- Background for the pointer that shows, to someone on the ground, whether a pole-mounted breaker is open or closed.
- Datum: the pointer's axis. The pointer reaches 83 mm and swings 28° each side of straight up, seen from the front to the left for open and to the right for closed; its tip is 6 mm wide.
- The dial lies on a bush flange of 52 mm, under the bush's own three M4 screws on a 20 mm radius, at 30°, 150° and 270°. The bush may shift 1.25 mm on these screws.
- A 22 mm shaft seal stands 1 mm proud of the flange.
- The pointer's back runs 7 mm in front of the flange, over screw heads and washers 4.7 mm high.
- Room: 130 mm upward, 80 mm to the right.
- Sun and rain; 1,200 a year.

Height in front of the flange decides the thickness. Of the 7 mm, screws and washers take 4.7. A 1.5 mm sheet leaves 0.8 mm under the moving pointer, enough for a part that carries no load.

The outline is a fan: a 26 mm radius round the hub to match the flange, widening to 106 mm across the top, with 22 mm corners. At either end of its swing the pointer's tip still has about 5 mm of dial beside it. The top edge is 122 mm up, so there is clear space above the tip for marks.

The middle hole is 23 mm and clears the seal. The screw holes are 6.5 mm, so the dial never hinders the bush in finding its shaft. Aluminium 5052 stands the weather and takes paint. It is laser-cut and painted red.

In plain red the dial would be blank, and the pointer over it wouldn't tell open from closed. So it also gets its marks, screen-printed over the red in white outdoor paint: O for open on the left, I for closed on the right, both 30 mm high in strokes of 5 mm, centred 31 mm to either side of the axis and 100 mm above it. There they stay about 7 mm clear of the pointer's tip and of the dial's edge. Paint has no shape, so the model gives both marks in a comment only.

The model, in OpenSCAD:

```openscad
// Dial. Over its red paint it gets white marks, 30 high: O centred at [-x, y], I at [x, y].

$fn = 96;

BUSH_THREAD = 4;
BUSH_FLOAT = 1.25;  // a bush finds its shaft by so much each way, before its screws are tightened
BUSH_HOLE_D = BUSH_THREAD + 2 * BUSH_FLOAT;
BUSH_SCREWS = [for (angle = [30, 150, 270]) 20 * [cos(angle), sin(angle)]];
SEAL_D = 22;
DIAL_T = 1.5;
DIAL_W = 106;
DIAL_H = 122;
DIAL_CORNER = 22;
DIAL_HUB_R = 26;

x = DIAL_W / 2 - DIAL_CORNER;
y = DIAL_H - DIAL_CORNER;

module dial() {
    linear_extrude(DIAL_T)
        difference() {
            hull() {
                circle(DIAL_HUB_R);
                for (side = [-1, 1])
                    translate([side * x, y])
                        circle(DIAL_CORNER);
            }
            circle(d = SEAL_D + 1);
            for (screw = BUSH_SCREWS)
                translate(screw)
                    circle(d = BUSH_HOLE_D);
        }
}

dial();
```
